A vacuum gripper hangs from a centre plate, 110 mm wide, 380 mm long and 15 mm thick. Two rails run along its sides, 112 mm apart inside. Under the rails lie two cross straps, 8 mm thick, centred 170 mm either side of the plate's middle. The rails are screwed to the straps.

Something has to fill the 25 mm between the plate's underside and each strap, and carry the strap. That is this part. It must not press on the rails or stand out past the plate's ends.

Rails, cups and panel weigh up to 45 kg, and the robot moves them briskly, so count on 500 N for each strap. The gripper works in dust, indoors. We use two per gripper, 1,600 a year.

The height is given: 25 mm. The other two sizes only need to fit. A length of 110 mm leaves 1 mm to each rail. A width of 30 mm ends 5 mm short of the plate's end.

Two 9 mm holes, 68 mm apart, let M8 screws pass up through strap and bar into the plate. The bar is then only squeezed. Each screw pulls with about 17 kN. Through the 8 mm strap, its 13 mm head presses mainly on a ring about 22 mm across round the hole. That is some 320 mm², so about 53 MPa, and 6061-T6 yields only at about 275 MPa. The 500 N load hardly changes that. Two screws also stop the strap from turning.

These sizes suit flat bar of 30 × 25 mm, so the shop only saws it to length, drills it in a jig and paints it. I choose 6061-T6 because the gripper's weight comes off the robot's payload. In steel, each bar would weigh almost three times as much and hold no better.

CAD program (build123d, mm):

```python
"""Spacer bar."""

import math
from typing import NamedTuple
from build123d import *

UP = (0, 0, 1)
ON = (Align.CENTER, Align.CENTER, Align.MIN)
STOCK = 3  # machining stock on castings
LEAD = 0.5  # lead-in chamfer of seats, spigots and shaft ends
PITCH = {3: 0.5, 4: 0.7, 5: 0.8, 6: 1, 8: 1.25, 10: 1.5, 11: 1, 12: 1.75, 16: 2, 18: 1.5, 20: 1.5, 9.73: 0.907, 13.16: 1.337}
CLEAR = {3: 3.4, 4: 4.5, 5: 5.5, 6: 6.6, 8: 9, 10: 11, 12: 13.5, 16: 17.5}  # ISO 273 medium


def lift(z, turn=0):
    return Pos(0, 0, z) * Rot(0, 0, turn)


def way(at, sign=1):
    """The direction of a place's z axis."""
    return tuple(round(sign * k, 6) + 0.0 for k in at.z_axis.direction)


def grid(place, points):
    return [place * Pos(*p) for p in points]


class Seat(NamedTuple):
    """A machined round face, or a bore of that depth under it; fit: H7 with a lead-in."""
    name: str
    at: Location
    d: float
    depth: float = 0
    cored: float = 0
    above: float = 0
    fit: bool = False


class Pad(NamedTuple):
    """A machined flat that reaches r beyond a convex outline; a rim only follows the outline."""
    name: str
    at: Location
    outline: list
    r: float
    above: float = STOCK + 1
    rim: bool = False


class Holes(NamedTuple):
    """Holes of d, or threads of d over the length thread; head: a counterbore that stands above the face; pointed: they end in the drill's cone."""
    name: str
    at: list
    d: float
    depth: float
    thread: float = 0
    head: float = 0
    above: float = 0
    reamed: bool = False
    pointed: bool = False


def tap_drill(d):
    return round((d - PITCH[d]) * 20) / 20


GRIP_BAR = (110, 30, 25)
BAR_SCREWS = [(-34, 0), (34, 0)]
BAR_CUTS = [Holes("screw holes", grid(lift(GRIP_BAR[2]), BAR_SCREWS), CLEAR[8], GRIP_BAR[2] + 1)]


def rounded(points, r, at=Location()):
    """A convex outline grown by r."""
    with BuildSketch(Plane(at)) as sketch:
        turning = sum(a[0] * b[1] - b[0] * a[1] for a, b in zip(points, points[1:] + points[:1]))
        Polygon(*(points if turning > 0 else points[::-1]), align=None)
        offset(amount=r)
    return sketch.sketch


def outline(points, at=Location(), r=0, where=None):
    """A polygon, with all its corners, or those listed, rounded by r; or each by its own."""
    with BuildSketch(Plane(at)) as sketch:
        turning = sum(a[0] * b[1] - b[0] * a[1] for a, b in zip(points, points[1:] + points[:1]))
        Polygon(*(points if turning > 0 else points[::-1]), align=None)
        if isinstance(r, list):
            for corner, radius in zip(points, r):
                fillet(sketch.vertices().sort_by_distance(corner)[0], radius)
        elif r:
            fillet([v for v in sketch.vertices() if where is None or any(math.dist((v.X, v.Y), points[k]) < 1e-4 for k in where)], r)
    return sketch.sketch


def spin(points, at=Location(), r=0, where=None, mode=Mode.ADD):
    """Revolves the half section (radius, z) about the z axis of at."""
    revolve(outline(points, at * Plane.XZ.location, r, where), Axis(at.position, at.z_axis.direction), mode=mode)


def machine(cuts):
    """Cuts faces, bores and holes into the part that is being built."""
    sides = {}
    for cut in cuts:
        with BuildPart() as tool:
            if isinstance(cut, Seat):
                r, top = cut.d / 2, cut.above or 0.5
                inner = max(cut.cored / 2 - 1, 0) if not cut.depth else 0
                mouth = [(r, -LEAD), (r + LEAD + top, top)] if cut.fit and not cut.above else [(r, top)]
                spin([(inner, -cut.depth), (r, -cut.depth), *mouth, (inner, top)])
            elif isinstance(cut, Pad):
                flat = rounded(cut.outline, cut.r)
                extrude(flat - rounded(cut.outline, -cut.r) if cut.rim else flat, cut.above, dir=UP)
            else:
                steps = [(tap_drill(cut.d), -cut.depth, -cut.thread), (cut.d, -cut.thread, 0)] if cut.thread else [(cut.d, -cut.depth, 0)] if cut.d else []
                steps += [(cut.head, 0, cut.above)] if cut.head else []
                spin([(0, -cut.depth - 0.3 * steps[0][0] * cut.pointed), *((d / 2, z) for d, low, high in steps for z in (low, high)), (0, steps[-1][2])])
        for at in cut.at if isinstance(cut, Holes) else [cut.at]:
            sides.setdefault(way(at), []).append(at * tool.solid())
    for tools in sides.values():
        add(tools, mode=Mode.SUBTRACT)


with BuildPart() as bar:
    Box(*GRIP_BAR, align=ON)
    machine(BAR_CUTS)

result = bar.part
```
